- Right-hand side of a bench machine's base: covers it, supports the deck's edge and is where hands lift.
- Datum: x inward from the outer side, y forward from the rear end, z up from the bench.
- Floor plate: top z = 32, edge x = 36.5; M4 threads at x = 54.5, y = 122.5, 312.5 and 592.5.
- Deck: underside z = 128, edge x = 11.5; M4 screws from above at x = 34.5, y = 52.5, 317.5, 482.5 and 615.5.
- Rear cover: two 4.2 mm tapping screws along y, at (x 43, z 118.5) and (x 39, z 40).
- A control pod meets the front end at y = 708.5.
- Lifting: 500 N upward on this side.
- The same section should also serve 630 mm and 300 mm lengths elsewhere in the base.
- 400 a year; wet wiping.

Three lengths of one section come to about 655 m a year, enough for an extrusion die of its own. I use 6063-T6, sawn to 708.5 mm, drilled and painted.

The wall is 3 mm. Under the deck it thickens to 6 mm, to give the M4 screws enough thread. The side curves under on a 70 mm radius to a plinth set back 32 mm, which leaves room for fingers. The plinth's lower edge is rounded to 0.5 mm because hands lift there. On feet that suit the brief's heights, that edge would stand only 12 mm above the bench: fingers wouldn't fit under it, and would be crushed when the machine is set down. So I ask the feet's designer for feet 13 mm taller below their thread, which makes the gap 12 + 13 = 25 mm. The whole base rises with them: the rail's section stays as it is, and its z = 0 then lies 13 mm above the bench.

A 4 mm foot lies on the floor plate. When 500 N lifts the rail at the plinth, it acts up to 22.5 mm outside the screws and bends the foot. Taking only 120 mm of its length as working, the stress is 500 × 22.5 / 320 = 35 MPa, far below yield.

Two open screw ports of 3.4 mm run the whole length, so the rear cover's screws need no drilling.

The part in CadQuery (millimetres):

```python
"""Right rail."""

import cadquery as cq

M4_CLEAR = 4.5
REAR = 342
NOSE_X = 337.5
NOSE_R = 70
EDGE_R = 6
WALL = 3
PLINTH, PLINTH_Z, CHASSIS_TOP, BASE_TOP = 32, 12, 32, 128  # heights from z = 0, which the taller feet put 13 mm above the bench
CAP_T = 9.53
LEDGE, LEDGE_T, FOOT, FOOT_T, FOOT_SCREW = 48, 6, 62, 4, 54.5  # the rail's inside, from its nose
PORTS, PORT_D, TIP_R = [(43, 118.5), (39, 40)], 3.4, 0.5
DECK_SCREW_X = 303
DECK_SCREW_YS = (-283, -150, 15, 280)
RAIL_END = REAR - CAP_T
RAIL_SCREW_YS = (-260, 20, 210)
POD_SEAM = -376

length = RAIL_END - POD_SEAM
foot_holes = [RAIL_END - y for y in RAIL_SCREW_YS]
ledge_holes = [RAIL_END - y for y in DECK_SCREW_YS]


def pad(*corners):
    """Extrudes a polygon in section along the rail."""
    return cq.Workplane("XZ").polyline(corners).close().extrude(-length)


def between(x0, z0, x1, z1):
    return pad((x0, z0), (x1, z0), (x1, z1), (x0, z1))


def holes(z, points, d, depth=8):
    return cq.Workplane("XY", origin=(0, 0, z)).pushPoints(points).circle(d / 2).extrude(depth, both=True)


def bull_nose(inset=0, reach=120, top=BASE_TOP):
    """The base's swelling, measured inward from the nose."""
    return (
        between(inset, CHASSIS_TOP + inset, reach, top - inset)
        .edges("|Y").edges("<X").edges("<Z").fillet(NOSE_R - inset)
        .edges("|Y").edges("<X").edges(">Z").fillet(EDGE_R - inset)
    )


def base(inset=0):
    return bull_nose(inset).union(between(PLINTH + inset, PLINTH_Z, 120, 70))


rail = (
    base()
    .cut(base(WALL))
    .cut(between(LEDGE, 0, 130, BASE_TOP + 10))
    .edges("|Y").edges("<Z").fillet(TIP_R)  # the plinth's lower edge, where hands lift the machine
)
rail = rail.union(
    pad((12, BASE_TOP - 1), (12, BASE_TOP - WALL), (22, BASE_TOP - LEDGE_T), (LEDGE, BASE_TOP - LEDGE_T), (LEDGE, BASE_TOP - 1))
)
rail = rail.union(
    pad((PLINTH + 1, CHASSIS_TOP), (FOOT, CHASSIS_TOP), (FOOT, CHASSIS_TOP + FOOT_T), (PORTS[1][0], CHASSIS_TOP + FOOT_T), (PORTS[1][0], 44.4), (PLINTH + 1, 45))
)

for (x, z), mouth in zip(PORTS, (-90, 45)):  # screw ports for the rear cover
    port = cq.Workplane("XZ", origin=(x, 0, z)).transformed(rotate=(0, 0, mouth))
    rail = (
        rail.union(port.circle(4.5).extrude(-length))
        .cut(port.circle(PORT_D / 2).extrude(-length))
        .cut(port.polyline([(0, 0), (6, -3), (6, 3)]).close().extrude(-length))
    )

rail = rail.cut(holes(CHASSIS_TOP, [(FOOT_SCREW, y) for y in foot_holes], M4_CLEAR))
rail = rail.cut(holes(BASE_TOP, [(NOSE_X - DECK_SCREW_X, y) for y in ledge_holes], 4))

result = rail
```
